This part carries the motor-side bearings of a tilting table in one arm of an aluminium yoke, and lets them slide 0.5 mm either way as table and yoke expand. Take the arm's machined hub face as zero, outward positive. The arm has a 96 mm bore down to -24 mm and six M4 threads on a 106 mm circle. The bearing pair, 55 mm outside and 20 mm wide, sits from -16 to +4. Caps of 83.5 mm close both ends, with faces at -19 and +7 and spigots 2.5 mm long; each takes six M3 screws on a 74 mm circle. The motor's housing seats at +7, is centred by a 144 mm pilot, and has six M4 screws on a 134 mm circle. The bearings bring 45 N, the motor 8 N m. We build 60 a year, for indoor use.

The bearing pair has to slide yet stay centred, so the bore is 55.02 mm, greased, and runs straight through from cap to cap. Between the caps' spigots there are 21 mm for 20 mm of bearings, which gives the 0.5 mm either way.

I turn the cup from 7075, which expands with the yoke. Its outside is 95.99 mm, 0.01 under the arm's bore. Only two lands touch, 8 mm and 5 mm long; the 83 mm waist between them saves 56 g.

A 7 mm flange, 143.9 mm across, carries the motor's housing on its rim and face, so motor and bearings share one turned part. The cup's own M4 screws are sunk 4.5 mm, below that face. The six outer M4 threads go right through the flange. At the inner end a recess of 84 mm takes the cap, which then stays inside the arm.

The part in build123d (millimetres):

```python
"""Floating cup. z runs outward from the yoke's middle; the arm's hub face, zero in the brief, is at z = 155."""

import math
from build123d import *

def polar(radius, angle):
    return (radius * math.cos(math.radians(angle)), radius * math.sin(math.radians(angle)))


def bolt_circle(diameter, count, start=0):
    return [polar(diameter / 2, start + k * 360 / count) for k in range(count)]


PITCH = {2: 0.4, 3: 0.5, 4: 0.7, 5: 0.8, 6: 1}  # ISO metric coarse
CLEAR = {2: 2.4, 3: 3.4, 4: 4.5, 5: 5.5, 6: 6.6}  # ISO 273 medium
COUNTERBORE = {3: 6, 4: 7.5, 5: 9.5}
RUN_OUT = 2  # pitches of core hole under a blind thread
PILOT_FIT = 0.12
LEAD_IN, EDGE = 0.5, 0.3
DOWEL, DOWEL_GRIP = 4, 0.02  # a dowel's tight hole is reamed under
FLOAT_PLAY, CUP_FIT = 0.02, 0.01  # play of the bearings in their bore, which is G6, and of the cup in the arm's bore
EL_OD = 55
ARM_IN = 131
ARM_OUT = 162
HUB_FACE = 155
CUP_D, CUP_RECESS, CAP_SEAT, CUP_FLANGE, CUP_WAIST, CUP_SINK = 96, 84, 136, 144, (83, 139, 150), 4.5
CUP_SCREWS, CUP_TAPS, CAP_SCREWS = bolt_circle(106, 6), bolt_circle(134, 6), bolt_circle(74, 6, 30)
CAP_TAP = 7.5
FLIP = Rot(180, 0, 0)
DOWN = (Align.CENTER, Align.CENTER, Align.MAX)


def over(points, z=0, frame=Location()):
    """Places on a face that looks along +z."""
    return [frame * Pos(x, y, z) for x, y in points]


def under(points, z=0, frame=Location()):
    """Places on a face that looks along -z."""
    return [place * FLIP for place in over(points, z, frame)]


def outline(section):
    """A turned piece's half section, given as (diameter, z, chamfer), as points (radius, z)."""
    nodes, points = [Vector(node[0] / 2, node[1]) for node in section], []
    for k, node in enumerate(section):
        ways = [(nodes[(k + side) % len(nodes)] - nodes[k]).normalized() for side in (-1, 1)]
        points += [nodes[k] + way * node[2] for way in ways] if len(node) > 2 else [nodes[k]]
    return [(point.X, point.Y) for point in points]


def turn(section, mode=Mode.ADD):
    with BuildSketch(Plane.XZ) as half:
        with BuildLine():
            Polyline(*outline(section), close=True)
        make_face()
    revolve(half.sketch, Axis.Z, mode=mode)


def drilled(places, d, depth):
    with Locations(*places):
        Cylinder(d / 2, depth, align=DOWN, mode=Mode.SUBTRACT)


def tapped(places, m, depth, blind=True):
    drilled(places, m, depth)
    if blind:
        drilled(places, round(m - PITCH[m], 1), depth + RUN_OUT * PITCH[m])


def counterbored(places, m, sink, depth):
    drilled(places, COUNTERBORE[m], sink)
    drilled(places, CLEAR[m], depth)


FLOATING_CUP = (EL_OD + FLOAT_PLAY, ARM_OUT, CUP_TAPS, [])


def cup_section(bore, mouth):
    seat = CUP_D - CUP_FIT
    shim_recess = [(CUP_RECESS, ARM_OUT, EDGE), (CUP_RECESS, mouth)] if mouth < ARM_OUT else []
    return [(CUP_RECESS, ARM_IN, LEAD_IN), (seat, ARM_IN, LEAD_IN), (seat, CUP_WAIST[1]), CUP_WAIST[:2], CUP_WAIST[::2], (seat, CUP_WAIST[2]), (seat, HUB_FACE),
            (CUP_FLANGE - PILOT_FIT, HUB_FACE, EDGE), (CUP_FLANGE - PILOT_FIT, ARM_OUT, LEAD_IN), *shim_recess, (bore, mouth, LEAD_IN), (bore, CAP_SEAT, LEAD_IN), (CUP_RECESS, CAP_SEAT)]


def pitch_cup(bore, mouth, taps, dowels):
    with BuildPart() as cup:
        turn(cup_section(bore, mouth))
        counterbored(over(CUP_SCREWS, ARM_OUT), 4, CUP_SINK, ARM_OUT - HUB_FACE)
        tapped(over(taps, ARM_OUT), 4, ARM_OUT - HUB_FACE, blind=False)
        tapped(over(CAP_SCREWS, mouth) + under(CAP_SCREWS, CAP_SEAT), 3, CAP_TAP)
        if dowels:
            drilled(over(dowels, ARM_OUT), DOWEL - DOWEL_GRIP, ARM_OUT - HUB_FACE)
    return cup.part


result = pitch_cup(*FLOATING_CUP)
```
